A toy rover of 185 g runs indoors on four of these wheels, 80,000 a year, and nine turns of a wheel must carry it at least 1.8 m. Each wheel is pushed by hand onto a plus-shaped wooden axle, 13 mm across with 3 mm webs, and has to drive without glue or a key; the two axles lie 100 mm apart, with wheels in line on both. The weight on one wheel is 0.45 N, and the toy will be dropped and driven into furniture.

Nine turns for 1.8 m need at least 1800 / (9π) = 64 mm of diameter. I take 75 mm, which drives 2.1 m and leaves 25 mm between wheels in line.

EVA foam, 10 mm thick, grips the floor, survives knocks and can be die-cut in one stroke. It also makes its own fastening. The cross hole is 0.8 mm under the axle's size both across and in its webs, so the foam squeezes the wood. A wheel slips on the floor at about 0.45 × 0.5 × 37.5 = 8 N mm, which that grip has to carry. A round core of 5.2 mm in the middle of the hole gives the cross punch a solid centre.

Six windows lighten the wheel and leave a rim about 10 mm deep. The six diamonds are large enough for a punch that lasts. Six grooves 0.7 mm deep mark the tread.

CAD program (CadQuery, mm):

```python
"""Wheel."""

import cadquery as cq

THIN = 3
FOAM = 10
SQUEEZE = 0.8                   # the cross hole of a wheel under its axle
HALF = 6.5
WHEEL_D = 75
SPOKES = 6
WHEEL_WINDOW = [(0, 20, 0.8), (2.5, 23, 2), (8, 25, 0.8), (4.5, 27.5, 6)]
WHEEL_DIAMOND_R = 18.5
WHEEL_DIAMOND = [(0, -3.3, 1.5), (4, 0, 1.5), (0, 3.3, 1.5)]
WHEEL_CORE_D = 5.2              # round core of the cross punch
TREAD_R, TREAD_DEPTH = 5, 0.7


def outline(*corners):
    """A punch, as thick as the foam, through these corners."""
    points = [c[:2] for c in corners]
    sketch = cq.Sketch().polygon(points + points[:1])
    for x, y, radius in (c for c in corners if len(c) == 3):
        nearest = cq.selectors.NearestToPointSelector((x, y, 0))
        sketch = sketch.reset().vertices(nearest).fillet(radius)
    return cq.Workplane("XY").placeSketch(sketch.reset()).extrude(FOAM)


def on_side(side, corners):
    return [(side * c[0], *c[1:]) for c in corners]


def both_sides(*half):
    """A punch that is symmetric about the y axis, from the corners of its right half."""
    return outline(*half, *on_side(-1, [c for c in reversed(half) if c[0]]))


def cross_hole():
    """The hole for a plus-shaped axle, smaller by SQUEEZE so that it grips the axle."""
    arm, web = HALF - SQUEEZE / 2, (THIN - SQUEEZE) / 2
    return both_sides((web, -arm), (web, -web), (arm, -web), (arm, web), (web, web), (web, arm))


def around(radius, punch):
    """The punch repeated once per spoke."""
    shape = punch.val()
    return (
        cq.Workplane("XY")
        .polarArray(radius, 0, 360, SPOKES)
        .eachpoint(lambda loc: shape.moved(loc))
    )


treads = (
    cq.Workplane("XY")
    .polarArray(WHEEL_D / 2 + TREAD_R - TREAD_DEPTH, 0, 360, SPOKES)
    .circle(TREAD_R)
    .extrude(FOAM)
)

result = (
    cq.Workplane("XY")
    .circle(WHEEL_D / 2)
    .circle(WHEEL_CORE_D / 2)
    .extrude(FOAM)
    .cut(cross_hole())
    .cut(around(0, both_sides(*WHEEL_WINDOW)))
    .cut(around(WHEEL_DIAMOND_R, both_sides(*WHEEL_DIAMOND)))
    .cut(treads)
)
```
